This panel closes the left front of a tracked machine, below its deck, so that boots and hoses stay out of the running gear.

Positions count from the deck's front left corner, to the right and down from the deck's underside, which is 424 mm above the floor.
- Behind it, a steel bar 620 mm long and 30 mm high lies against the deck, its face 3 mm behind the deck's front edge. It has M5 threads at 20, 318 and 616 mm, all 8 mm down.
- The next panel starts at 638 mm. The left side panel ends 4 mm behind the deck's front edge.
- Neighbouring panels end 200 mm above the floor; stay at least 150 mm clear of it.
- It should lie flush with the deck's edge, and come off from the front.
- Kicks and knocks; people handle it bare-handed.
- 100 a year.

Since the bar already offers a face and threads, the panel needs no flange and can stay flat: one laser-cut sheet of S235, powder-coated. A thickness of 3 mm brings it flush with the deck's edge and resists a kick.

It is 636 mm long, which leaves 2 mm to the next panel, and 223 mm high, so that its lower edge lines up with the neighbours at 200 mm and its top edge stays 1 mm below the deck's underside. Three 5.5 mm holes give the M5 screws a little play for lining up the gap. They sit 7 mm from the top edge, enough for a 9.5 mm button head to lie wholly on the sheet.

The 1 mm at the top is for paint and cutting. If the top edge touched the deck's underside, the coats on the two, some 0.1 mm each, and the tolerance of cutting could use up the 0.25 mm that the holes give, and the screws would then miss their threads.

The outer lower corner is rounded to 14 mm and the other three to 2. The cut edges along both faces, except those of the screw holes, are broken 0.3 mm, for hands and for the powder. That doesn't reach the short edge across the sheet that a square corner has, which would stay sharp for bare hands; so the top corners are rounded too, though they sit close under the deck.

CAD program (CadQuery, mm):

```python
"""Front skirt. Flat, and screwed on from the front. The outer face is on z = 0.
x counts to the right from the panel's middle, 318 mm from the deck's left corner, and y counts up from the deck's underside."""

import cadquery as cq

CLEAR = {3: 3.4, 4: 4.5, 5: 5.5, 6: 6.6, 8: 9, 10: 11, 12: 13.5, 16: 18}
SKIRT_T = 3
EDGE_BREAK = 0.3  # on the cut edges that a hand meets
WIDTH = 1450
DECK_TOP, DECK_T = 430, 6
DECK_UNDER = DECK_TOP - DECK_T
SKIRT_BOTTOM = 200
SKIRT_SEAM_X = -88
FRONT_SCREW_IN, FRONT_SCREW_DOWN = 20, 8  # from the front skirt's ends and the deck's underside
FRONT_TOP_GAP = 1  # under the deck, for the coats and the tolerance of cutting

SKIRT_H = DECK_UNDER - SKIRT_BOTTOM
half = (WIDTH / 2 + SKIRT_SEAM_X - 1) / 2
FRONT_SCREWS = [(k * (half - FRONT_SCREW_IN), -FRONT_SCREW_DOWN) for k in (-1, 0, 1)]

skirt = (
    cq.Workplane("XY")
    .box(2 * half, SKIRT_H - FRONT_TOP_GAP, SKIRT_T, centered=(True, False, False))
    .translate((0, -SKIRT_H, -SKIRT_T))
)
skirt = skirt.edges("|Z").edges(">X or >Y").fillet(2)
skirt = skirt.edges("|Z").edges("<X and <Y").fillet(14)
skirt = skirt.faces("|Z").edges().chamfer(EDGE_BREAK)
skirt = (
    skirt.faces(">Z")
    .workplane(origin=(0, 0, 0))
    .pushPoints(FRONT_SCREWS)
    .hole(CLEAR[5])
)

result = skirt
```
